The top of a heated shaking bath carries the tank, sheds spilled water outside the housing and holds the shaker drive beneath it; 1,000 are made a year. Measured from the housing's front face and centre line, the housing is 468 x 384 mm, with 2.3 mm screw holes in seats that stand 1.5 mm proud of its sides, 171, 248 and 325 mm back and 15.5 mm below its top edge, and the tank, centred 54 mm to the left and 169 mm back, measures 251 x 297 mm outside, flares to 254 x 300 mm at its rim and is welded on by flanges that lie on top. Tank with lid, water, carriage and vessels weigh 6.5 + 13 + 3.2 + 2.5 = 25.2 kg, or about 250 N, the drive hangs from four M4 studs, welded under the finished deck 84 x 96 mm apart, centred 163.5 mm to the right and 169 mm back, and pushes with up to 55 N, and separate caps close the two rounded front corners.

Water and steam reach this part every day and the tank is welded to it, so it is stainless 304. It is 1.5 mm thick, laser cut, bent, welded at the rear corners and passivated.

The deck measures 474 x 390 mm. Its skirt hangs 1.5 mm outside the housing and laps it by 38.5 mm, so spilled water runs off outside. At the front and sides a bevel 14 mm wide and 5 mm high joins top and skirt, and its underside rests on the housing's edge.

The rear corners are closed, to keep water out. Left open, the bend's reliefs would leave a slit of 1.5 x 4.5 mm in the top at each, which reaches across the housing's wall to its inner face, the right one above mains parts, and beside it the rear skirt would stop up to 3 mm below the top. So both are welded shut, the gap with a strip of the same sheet let in, and the top is ground flush.

The six screw holes are in the side skirts, which keeps the wet top free of them. The front corners are left open over 25 mm, because a rounded corner with a bevel can't be folded from flat sheet.

The tank's opening is 254 x 300 mm, as wide as the flare of the rim. Small corners stay in it to close the gaps between the tank's folds. To its right, 150 mm of flat sheet remain for the drive.

The part in CadQuery (millimetres):

```python
"""Deck. Y runs back from its own front edge, 3 mm ahead of the housing's front face; Z runs up from the bench."""

import math

import cadquery as cq

T = 1.5
W = 474
D = 390
SKIRT_Z = 252
SHOULDER_Z = 291
DECK_Z = 296
BEVEL = 14
CAP = 25
CLEAR = 3.6
DECK_SCREWS = [(174 + 77 * k, 275) for k in range(3)]
TANK_X = -54
TANK_Y = 172
TANK_W = 248
TANK_L = 294


def folded(plane, outer, inner, length, t=T):
    """Sheet bent between two outlines, length / 2 to each side of plane."""

    def block(points, radius):
        body = plane.polyline(points).close().extrude(length / 2, both=True)
        along = cq.selectors.ParallelDirSelector(plane.plane.zDir)
        return body.edges(along).edges("not <Z").fillet(radius)

    return block(outer, 2 * t).cut(block(inner, t))


def both(*half):
    """A symmetric line from its right half."""
    return [*half, *[(-u, v) for u, v in reversed(half)]]


edge, top = T / 2, DECK_Z - T / 2
shoulder = top - (DECK_Z - SHOULDER_Z) * (1 - edge / BEVEL)
slope = math.atan2(DECK_Z - SHOULDER_Z, BEVEL)


def skirt(d):
    """The skirt and its bevel, d outward from the middle of the sheet."""
    return [
        (edge - d, SKIRT_Z),
        (edge - d, shoulder + d * math.tan(math.pi / 4 - slope / 2)),
        (BEVEL - d * math.tan(slope / 2), top + d),
    ]


def across(d):
    """The section from side to side."""
    return both(*[(W / 2 - u, z) for u, z in skirt(d)])


def along(d):
    """The section from front to rear."""
    return [*skirt(d), (D - edge + d, top + d), (D - edge + d, SKIRT_Z)]


deck = folded(cq.Workplane("XZ", origin=(0, (CAP + D) / 2, 0)), across(edge), across(-edge), D - CAP)
# rear skirt; at the corners a strip, let in and welded, closes it up to top and bevel
deck = deck.union(cq.Workplane("XZ", origin=(0, D, 0)).polyline(across(0)).close().extrude(T))
# room for the rear bend, whose reliefs are welded shut and ground flush
deck = deck.cut(cq.Workplane(origin=(0, D, top)).box(W - 2 * CAP, 6 * T, 4 * T))
deck = deck.union(folded(cq.Workplane("YZ"), along(edge), along(-edge), W - 2 * CAP))
# its corners stay, to close the rim between the tank's folds
tank = cq.Workplane(origin=(TANK_X, TANK_Y, top))
deck = deck.cut(tank.box(TANK_W + 4 * T, TANK_L + 2 * T + 0.2, 2 * T))
deck = deck.cut(tank.box(TANK_W + 0.2, TANK_L + 4 * T, 2 * T))
deck = deck.cut(cq.Workplane("YZ").pushPoints(DECK_SCREWS).circle(CLEAR / 2).extrude(W / 2, both=True))

result = deck
```
